- Drives the toothed belt that pulls a robot's carriage along its track. All positions are along the axis, from the belt pulley's mid-plane.
- Pulley: aluminium, bore 30 mm with an 8 mm keyway, from −54 to +64 mm. An M4 set screw in its hub, at +59 mm, grips the shaft. It must not wander sideways.
- Two 6205 bearings (25 x 52 x 15 mm), at 82 to 97 mm on both sides.
- Gearbox at the plus end: hollow output, bore 20 mm with a 6 mm keyway, open from +121 to +178 mm.
- A cap closes the minus end at −113 mm.
- Peak belt force is 1,200 N at a radius of 39.8 mm, in both directions, at up to 480 rpm. Each run of the belt needs 1,200 N of tension at rest, so that neither goes slack. With the carriage near the shaft, the short run then pulls with up to 2,400 N and the long one with 1,200 N: take 3,600 N as the side pull.
- Dry, dusty hall; 40 a year.

The peak torque is 1,200 N x 39.8 mm = 48 N m, reversing. I turn the shaft from C45 and mill the two key seats.

The diameters step down to both sides of a 34 mm collar, so everything slides on. The collar ends at −54 mm and locates the pulley, which comes on from the gearbox side over the 30 mm seat. Its set screw keeps it against the collar. Shoulders at ±82 mm locate the bearings, on journals 0.012 mm over 25 mm for a light press.

The 20 mm stub sees the most twisting. With its 3.5 mm deep key seat it has about 1,430 mm³ against twisting, so it sees 33 MPa. In the middle, 3,600 N x 179 mm / 4 gives 161 N m of bending, or 70 MPa in 30 mm less its 4 mm deep key seat. That is the weakest place. The ends of the key seat lie 35 mm from there, where 1,800 N x 54.5 mm gives 98 N m, or 43 MPa. They about double that to 86 MPa, and turned C45 bears some 200 MPa of bending that reverses with every turn.

The pulley's key is 70 mm long because its hub is aluminium: 3.2 kN over about 62 x 3 mm is 17 MPa. The stub ends at 160 mm, well inside the gearbox.

The part in FreeCAD (millimetres):

```python
"""Drive shaft."""

import math
import FreeCAD as App
import Part
from FreeCAD import Vector

X, Y, Z = Vector(1, 0, 0), Vector(0, 1, 0), Vector(0, 0, 1)
LEAD_IN, PLAY = 0.5, 0.04  # chamfer of every seat; clearance off every pilot

B6205_BORE, B6205_WIDTH = 25, 15
TRACK_SEAT, TRACK_COLLAR, TRACK_SHOULDER, TRACK_STUB, TRACK_STUB_END = 30, 54, 82, 20, 160
TRACK_PRESS = 0.012  # k6 under the bearings
TRACK_KEYS = [(8, 7, 70, 0, TRACK_SEAT), (6, 6, 28, 142, TRACK_STUB)]  # DIN 6885: width, height, length, middle, shaft


def edge_list(points):
    """Corners (r, z) of a turned section; a third number is that corner's chamfer."""
    out = []
    for before, (r, z, *cut), after in zip(points[-1:] + points[:-1], points, points[1:] + points[:1]):
        if not cut:
            out.append((r, z))
            continue
        for other in (before, after):
            share = cut[0] / math.dist((r, z), other[:2])
            out.append((r + (other[0] - r) * share, z + (other[1] - z) * share))
    return out


def half_section(points):
    corners = [Vector(r, 0, z) for r, z in edge_list(points)]
    return Part.Face(Part.makePolygon(corners + corners[:1]))


C = LEAD_IN


def track_shaft_profile():
    journal, end, middle = (B6205_BORE + TRACK_PRESS) / 2, TRACK_SHOULDER + B6205_WIDTH + 2, TRACK_SEAT / 2
    stub = [(journal, end, C), ((TRACK_STUB - PLAY) / 2, end), ((TRACK_STUB - PLAY) / 2, TRACK_STUB_END, 1), (0, TRACK_STUB_END)]
    return [(0, -end), (journal, -end, 1), (journal, -TRACK_SHOULDER), (middle + 2, -TRACK_SHOULDER, 1), (middle + 2, -TRACK_COLLAR), (middle, -TRACK_COLLAR), (middle, TRACK_SHOULDER, C), (journal, TRACK_SHOULDER), *stub]


def keyway(key):
    """The floor of a key's seat in a shaft along Z."""
    width, height, length, middle, shaft = key
    centre = key_floor(key)
    side = Y * (width / 2)
    straight = Z * ((length - width) / 2)
    tip = Z * (length / 2)
    a, b = centre + side - straight, centre + side + straight
    c, d = centre - side + straight, centre - side - straight
    return Part.Face(Part.Wire([
        Part.LineSegment(a, b).toShape(),
        Part.Arc(b, centre + tip, c).toShape(),
        Part.LineSegment(c, d).toShape(),
        Part.Arc(d, centre - tip, a).toShape(),
    ]))


def key_floor(key):
    return Vector(key[4] / 2 - key[1] / 2 - 0.5, 0, key[3])


keys = TRACK_KEYS

shaft = half_section(track_shaft_profile()).revolve(Vector(0, 0, 0), Z, 360)
for key in keys:
    shaft = shaft.cut(keyway(key).extrude(X * key[1]))

result = shaft
Part.show(result)
```
